Below a machine's arm hangs a small floor that guides two falling rods. Two upright pieces, one at each end of the floor, hold it square and in line with the arm.

- The arm's underside and the floor's top are parallel, 308 mm apart.
- Arm and floor are 20 mm thick. Each offers this piece three M6 screws, at -45, 0 and +45 mm from its middle, which reach 12 mm into it.
- Each also offers two 5 mm dowels, at -22.5 and +22.5 mm, which reach 10 mm in.
- Load: 250 N sideways on the floor, taken as half the falling weight, in any direction and repeated.
- The floor must come off for service and return to the same place.
- Indoors. 60 pieces a year.

Position matters more than strength here, since the floor carries the lower guides. Flat bar of 130 x 12 in S235 is sawn, and both ends are milled square in one set-up, so that length and parallelism come from the machine.

The weak direction is across the 12. With the ends held square, two plates 308 long give about 3,200 N/mm, so 250 N moves the floor 0.08 mm.

Each end has three M6 threads 14 deep, for the 12 that the screws reach. Between them lie two reamed 5 mm holes 13 deep, which leave 3 below the dowels. The dowels set the place and the screws only clamp, so the floor returns to line after service. The 130 width leaves 20 beyond the outer screws. The machined ends stay free of paint.

The part in OpenSCAD (millimetres):

```openscad
// Cage side, drawn lying down: y runs up its height from the middle, z through its thickness from one face.

$fn = 96;
eps = 0.01;

SIDES = [-1, 1];
PITCH = 1;  // M6
ARM_T = 20;
CAGE_W = 130;
CAGE_H = 308;
CAGE_T = 12;
CAGE_DOWEL = 5;
CAGE_DOWEL_L = 30;

// Places along the width
CAGE_HOLES = [-45, 0, 45];
CAGE_DOWELS = [-45 / 2, 45 / 2];

module drill(d, depth) {
    translate([0, 0, -depth])
        cylinder(d = d, h = depth + eps);
}

// A blind hole that ends in the drill's 118 degree point.
module drill_point(d, depth) {
    rotate_extrude()
        polygon([
            [0, -depth - 0.3 * d],
            [d / 2, -depth],
            [d / 2, eps],
            [0, eps]
        ]);
}

// Blind thread; the drill goes three pitches further.
module tap(m, depth, pitch = PITCH) {
    drill(m, depth);
    drill(m - pitch, depth + 3 * pitch);
}

difference() {
    translate([-CAGE_W / 2, -CAGE_H / 2, 0])
        cube([CAGE_W, CAGE_H, CAGE_T]);

    for (side = SIDES) {
        for (x = CAGE_HOLES)
            translate([x, side * CAGE_H / 2, CAGE_T / 2])
                rotate([-90 * side, 0, 0])
                    tap(6, 14);

        for (x = CAGE_DOWELS)
            translate([x, side * CAGE_H / 2, CAGE_T / 2])
                rotate([-90 * side, 0, 0])
                    drill_point(CAGE_DOWEL, CAGE_DOWEL_L - ARM_T + 3);
    }
}
```
